Needed: the wheel that drives the toothed belt of a window cleaning robot's track, turned by a small steel pinion beside the belt. Positions are along the axle, from the belt's middle.

- Belt: T5 profile, 18 mm wide. One turn must move it 100 mm.
- Pinion: 10 teeth, module 0.6, profile shift +0.4, axis 18 mm away, teeth from 11.3 to 16.8 mm. It must turn five times for one turn of the wheel.
- Axle: ground steel, 4.97 mm, turning with the wheel in two bushes. Their housings, 12.6 mm across, end at -6.1 and 12.6 mm and reach in from both sides.
- A wall stands at 17 mm.
- Torque 0.47 N·m, peaks of 0.8; 27 rpm, both ways.
- The belt must not wander into the gear.
- Damp air, no regular greasing. 60,000 a year.

A separate gear would have to pass 0.8 N·m through the axle or a key. Here belt teeth and gear are one acetal moulding, so the torque never reaches the axle. Acetal runs on steel with little wear and doesn't mind the damp.

A travel of 100 mm a turn means 20 belt teeth of 5 mm. The gear has 50 teeth for the ratio of five. Its profile shift of -0.4 balances the pinion's and keeps the centres at 18 mm. It is 5.8 mm wide and ends at 16.4 mm, clear of the wall. At the peak its teeth carry 0.8/0.015 = 53 N.

A flange 1.4 mm thick parts belt and gear. The belt teeth taper slightly away from it. That frees them from the mould and draws the belt toward the flange.

Both ends are hollow, so the bush housings fit inside. Eight spokes of 1 mm join rim and hub without thick lumps that would sink. The bore is moulded round a straight, polished core pin, which keeps it true to the teeth; a drill would wander, and could cut wide by as much as the grip. At 4.9 mm the bore grips the axle by 0.07 mm.

CAD program (build123d, mm):

```python
"""Drive wheel."""

import math
from build123d import *

DRAFT = 0.6
ROOT_R = 0.5
WHEEL_TEETH = 20
WHEEL_R, FLANGE_R, FLANGE_Z, FLANGE_T, HUB_D, RIM_BORE, SPOKES, SPOKE_T, BAY_R = 15.5, 17.3, 9.2, 1.4, 9, 25, 8, 1, 0.8
TOOTH_DRAFT, TOOTH_COVE_R = 0.52, 0.35  # the teeth are rounded into the flange as far as the belt's edge leaves room
WHEEL_BORE = 4.9
SPUR_M = 0.6
GEAR_TEETH = 50
SPUR_SHIFT = 0.4
GEAR_W = 5.8
BACKLASH = 0.08
GEAR_Z = FLANGE_Z + FLANGE_T
PINION_ANGLE = 112.5
COVER_Z = -10.5
FRAME_Z = 17
BUSH_AXLE = (5, 9, 5)


def discs(d, places=((0, 0),)):
    with BuildSketch() as s:
        with Locations(*places):
            Circle(d / 2)
    return s.sketch


def outline(points, r=0.0):
    turning = sum(a[0] * b[1] - b[0] * a[1] for a, b in zip(points, [*points[1:], points[0]]))
    with BuildSketch() as s:
        Polygon(*(points if turning > 0 else points[::-1]), align=None)
        if r:
            fillet(s.vertices(), r)
    return s.sketch


def polar(r, angle, centre=(0, 0)):
    return centre[0] + r * math.cos(math.radians(angle)), centre[1] + r * math.sin(math.radians(angle))


def prisms(sketch, z0, z1, lean=DRAFT):
    """The sketch's faces, drawn from z0 up or down to z1; they narrow on the way by the draft."""
    way = Vector(0, 0, abs(z1 - z0))
    faces = [f if f.normal_at().Z > 0 else -f for f in sketch.faces()]
    solids = [Solid.extrude_taper(f, way, lean) if lean else Solid.extrude(f, way) for f in faces]
    return [Pos(0, 0, z0) * (s if z1 > z0 else s.mirror(Plane.XY)) for s in solids]


def rise(sketch, z0, z1, lean=DRAFT, on=Plane.XY):
    """A drafted extrusion, added to the piece in hand."""
    add([on * s for s in prisms(sketch, z0, z1, lean)])


def sink(sketch, z0, z1, lean=DRAFT, on=Plane.XY, r=0.0):
    """A drafted pocket or hole whose mouth is at z0; r rounds its floor into its walls."""
    add([on * (s.fillet(r, level(s.edges(), z1)) if r else s) for s in prisms(sketch, z0, z1, lean)], mode=Mode.SUBTRACT)


def level(edges, z):
    return edges.filter_by_position(Axis.Z, z - 0.01, z + 0.01)


def blend(piece, z, r=ROOT_R):
    """Rounds the roots of the last feature, which stands on the face at that height."""
    fillet(level(piece.edges(Select.LAST), z), r)


def slant(height, angle=DRAFT):
    return height * math.tan(math.radians(angle))


def lathe(points, places=((0, 0),), mode=Mode.ADD):
    """A profile of (radius, z), revolved about upright axes."""
    solid = Solid.revolve(Plane.XZ * outline(points).face(), 360, Axis.Z)
    add([Pos(*p) * solid for p in places], mode=mode)


def gear_outline(module, teeth, shift=0.0, helix=0.0, tip_d=None):
    """Involute teeth of 20 degrees; a tooth points along +x."""
    pitch = module * teeth / 2 / math.cos(math.radians(helix))
    pressure = math.atan(math.tan(math.radians(20)) / math.cos(math.radians(helix)))
    base, tip, root = pitch * math.cos(pressure), tip_d / 2 if tip_d else pitch + module * (1 + shift), pitch - module * (1.25 - shift)
    involute = lambda a: math.tan(a) - a
    thick = module * (math.pi / 2 + 2 * shift * math.tan(math.radians(20))) - BACKLASH
    half = lambda r: math.degrees(thick / (module * teeth) + involute(pressure) - involute(math.acos(min(base / r, 1))))
    low = max(base, root)
    flank, edges = (low, (low + tip) / 2, tip), []
    for k in range(teeth):
        a = 360 * k / teeth
        up, down = [polar(r, a - half(r)) for r in flank], [polar(r, a + half(r)) for r in flank[::-1]]
        edges += [Edge.make_three_point_arc(*up), Edge.make_line(up[-1], down[0]), Edge.make_three_point_arc(*down)]
        gap = [down[-1], *([polar(root, a + half(low)), polar(root, a + 360 / teeth - half(low))] if low > root else []), polar(low, a + 360 / teeth - half(low))]
        edges += [Edge.make_line(p, q) for p, q in zip(gap, gap[1:])]
    return Face(Wire(edges))


HUB_FROM, HUB_TO = COVER_Z - 0.6 + BUSH_AXLE[2] + 0.2, FRAME_Z + 0.6 - BUSH_AXLE[2] - 0.2


def seat(place, d, mouth, floor, lean=0.0):
    """A bore with a lead-in, for a bush, a pin or a plug."""
    way, taper = math.copysign(0.3, floor - mouth), (abs(floor - mouth) - 0.3) * math.tan(math.radians(lean))
    lathe([(0, mouth), (d / 2 + 0.3, mouth), (d / 2, mouth + way), (d / 2 - taper, floor), (0, floor)], [place], Mode.SUBTRACT)


def toothed_wheel(wheel, bore):
    """The wheel without its gear: T5 teeth, flange, spokes and hub."""
    spoke_end, hub = HUB_FROM + 1, HUB_D - 2 * slant(FLANGE_Z - HUB_FROM)
    groove = prisms(outline([(WHEEL_R - 1.5, -0.95), (WHEEL_R + 1.5, -2.2), (WHEEL_R + 1.5, 2.2), (WHEEL_R - 1.5, 0.95)], 0.5), FLANGE_Z, -FLANGE_Z - 0.5, -TOOTH_DRAFT)[0]
    rise(discs(2 * FLANGE_R), FLANGE_Z, GEAR_Z, 0)
    rise(discs(2 * WHEEL_R + 0.16), FLANGE_Z, -FLANGE_Z, TOOTH_DRAFT)  # true at the belt's middle; the draft leads the belt on, and keeps it at the flange
    blend(wheel, FLANGE_Z, TOOTH_COVE_R)
    with PolarLocations(0, WHEEL_TEETH, 90):
        add(groove.fillet(TOOTH_COVE_R, level(groove.edges(), FLANGE_Z)), mode=Mode.SUBTRACT)
    sink(discs(RIM_BORE), -FLANGE_Z, spoke_end)
    rise(discs(hub), spoke_end, HUB_FROM)
    with BuildSketch(mode=Mode.PRIVATE) as bays:
        Circle(RIM_BORE / 2 - slant(FLANGE_Z + spoke_end))
        Circle(hub / 2, mode=Mode.SUBTRACT)
        with PolarLocations(RIM_BORE / 4, SPOKES):
            Rectangle(RIM_BORE / 2, SPOKE_T, mode=Mode.SUBTRACT)
        fillet(bays.vertices(), BAY_R)
    sink(bays.sketch, spoke_end, FLANGE_Z, r=FLANGE_T / 2)
    rise(discs(HUB_D), GEAR_Z, HUB_TO)
    blend(wheel, GEAR_Z, FLANGE_T / 2)
    seat((0, 0), bore, HUB_TO, HUB_FROM)


with BuildPart() as wheel:
    toothed_wheel(wheel, WHEEL_BORE)
    rise(Rot(0, 0, PINION_ANGLE) * gear_outline(SPUR_M, GEAR_TEETH, -SPUR_SHIFT) - discs(SPUR_M * GEAR_TEETH - 6), GEAR_Z, GEAR_Z + GEAR_W, 0)
    fillet(level(wheel.edges(Select.LAST), GEAR_Z).sort_by(SortBy.LENGTH)[-1], FLANGE_T / 2)  # inside the gear's rim

result = wheel.part
```
